Design a small aileron that turns 20° each way at a wing's trailing edge. Each aircraft has four, all alike: 200 a year, outdoors.

Datum: the hinge axis at mid-span. The wing's opening is 322 mm long. The trailing edge lies 70 mm aft, and the wing's faces close on it at 12°, with the lower outer face 8.4 mm below the axis. At each end a cheek, 161 mm from the middle, holds a steel pin of 4 x 20 mm by 10 mm of its length. The pins must come out for repair without cutting the wing.

A push rod from the servo ends in a ball 6 mm wide, bored for M3, centred at mid-span and 24 mm below the axis.

Air load gives about 1.1 N m at the hinge. A stalled servo can push the rod with 133 N.

Horn, hinge bores and hollow body become one piece if it is printed, so I use PA12 powder. At 200 a year that saves both a mould and a bonded horn.

The body is 320 mm long, with a round nose of 8.4 mm radius about the hinge, so the gap to the wing stays constant as it turns. The flanks are 1.1 mm thick and the trailing edge 2 mm. The last 24 mm at each end and a 20 mm web in the middle are solid, where the pins and the horn load them.

The pin bores are 4.2 mm wide and 21 mm deep. With its small stop screw out, a pin slides fully into the aileron, moved by a scriber through a slot below. Raised faces of 0.7 mm take end thrust.

The horn is 5 mm thick beside the ball, with a 3.2 mm hole. An 8 mm hole in each end lets the powder out.

CAD program (FreeCAD, mm):

```python
"""Aileron: x along the span from its middle, y aft, z up.

The origin lies at the trailing edge, level with the inside of the wing's lower skin; the hinge axis is at y = -70, z = 7.36.
"""

import FreeCAD as App
import Part
from FreeCAD import Vector
from math import cos, radians, sin, sqrt, tan

SLIP = 0.2  # play of a hinge pin in its bore
PILOT = 2.3  # for tapping screws of 2.9
SKIN = 1
AILERON_L = 320
WEDGE = 12
HINGE_Y = -70
END_GAP = 1
PIN_D, PIN_L, PIN_IN_CHEEK, PIN_PLAY, PIN_STOP_Z = 4, 20, 10, 0.4, 1.2
ARM_L, HORN_T, BALL_W, BALL_BOSS = 24, 5, 6, 1
PIN_STOP = PIN_L - PIN_IN_CHEEK - END_GAP + PIN_PLAY + 2.9 / 2  # the screw behind a hinge pin, from the surface's end
HINGE_Z = -HINGE_Y * tan(radians(WEDGE / 2))


def polar(r, angle):
    return Vector(0, r * cos(radians(angle)), r * sin(radians(angle)))


def wedge_top(y):
    return -y * tan(radians(WEDGE))


def surface_section(out):
    """Round nose and two flanks, so far outside the skins' inner faces."""
    r, end = HINGE_Z + out, 0 if out > 0 else -10
    centre = Vector(0, HINGE_Y, HINGE_Z)
    low, front, high = (centre + polar(r, a) for a in (270, (270 + 90 - WEDGE) / 2, 90 - WEDGE))
    nose = Part.Arc(low, front, high).toShape()
    upper_end = Vector(0, end, wedge_top(end) + out / cos(radians(WEDGE)))
    flanks = Part.makePolygon([high, upper_end, Vector(0, end, -out), low])
    return Part.Face(Part.Wire([nose, *flanks.Edges]))


length = AILERON_L

link = Vector(0, HINGE_Y, HINGE_Z - ARM_L)
section = surface_section(SKIN).translated(Vector(-length / 2, 0, 0))
surface = section.extrude(Vector(length, 0, 0))
for s in (1, -1):
    hollow = surface_section(-0.1).translated(Vector(s * 10, 0, 0))
    surface = surface.cut(hollow.extrude(Vector(s * (length / 2 - 10 - PIN_L - 4), 0, 0)))

    way = Vector(s, 0, 0)
    # thrust face
    surface = surface.fuse(Part.makeCylinder(PIN_D, END_GAP - 0.3, Vector(s * length / 2, HINGE_Y, HINGE_Z), way))
    # with its screw out, the pin slides right in
    surface = surface.cut(Part.makeCylinder(
        (PIN_D + SLIP) / 2, 2 * (PIN_L + 1), Vector(s * (length / 2 - PIN_L - 1), HINGE_Y, HINGE_Z), way))
    # for a scriber to slide it
    surface = surface.cut(Part.makeBox(
        4, 2, 2 * HINGE_Z, Vector(s * (length / 2 - 4) - 2, HINGE_Y - 1, -HINGE_Z)))

    stop = Vector(s * (length / 2 - PIN_STOP), HINGE_Y, PIN_STOP_Z)
    surface = surface.cut(Part.makeCylinder(3, HINGE_Z, stop, Vector(0, 0, -1)))
    surface = surface.cut(Part.makeCylinder(PILOT / 2, 13.5, stop))
    # lets the powder out
    surface = surface.cut(Part.makeCylinder(
        4, 3 * PIN_L, Vector(s * (length / 2 - 1.5 * PIN_L), -52, wedge_top(-52) / 2), way))

# The horn's front flank runs into the round end about the link
horn_x = Vector(-BALL_W / 2 - BALL_BOSS, 0, 0)
front_top = Vector(0, HINGE_Y + 2, 0)
rear_top = Vector(0, HINGE_Y + 32, 0)
inner = Vector(0, -4.5, 2)
flank = (front_top - link - inner).normalize()
along = inner.dot(flank)
front_low = link + inner + flank * (sqrt(along**2 + 5**2 - inner.dot(inner)) - along)
rear_low = link + Vector(0, 3, -4)
round_end = Part.Arc(front_low, link + Vector(0, 0, -5), rear_low).toShape()
sides = Part.makePolygon([rear_low, rear_top, front_top, front_low])
horn = Part.Face(Part.Wire([round_end, *sides.Edges])).translated(horn_x).extrude(Vector(-HORN_T, 0, 0))
boss = Part.makeCylinder(2.6, BALL_BOSS, link + horn_x, Vector(1, 0, 0))
surface = surface.fuse(horn.fuse(boss))
surface = surface.cut(Part.makeCylinder(
    3.2 / 2, 3 * HORN_T, link + Vector(-BALL_W / 2 - 1.5 * HORN_T, 0, 0), Vector(1, 0, 0)))

result = surface.removeSplitter()
Part.show(result)
```
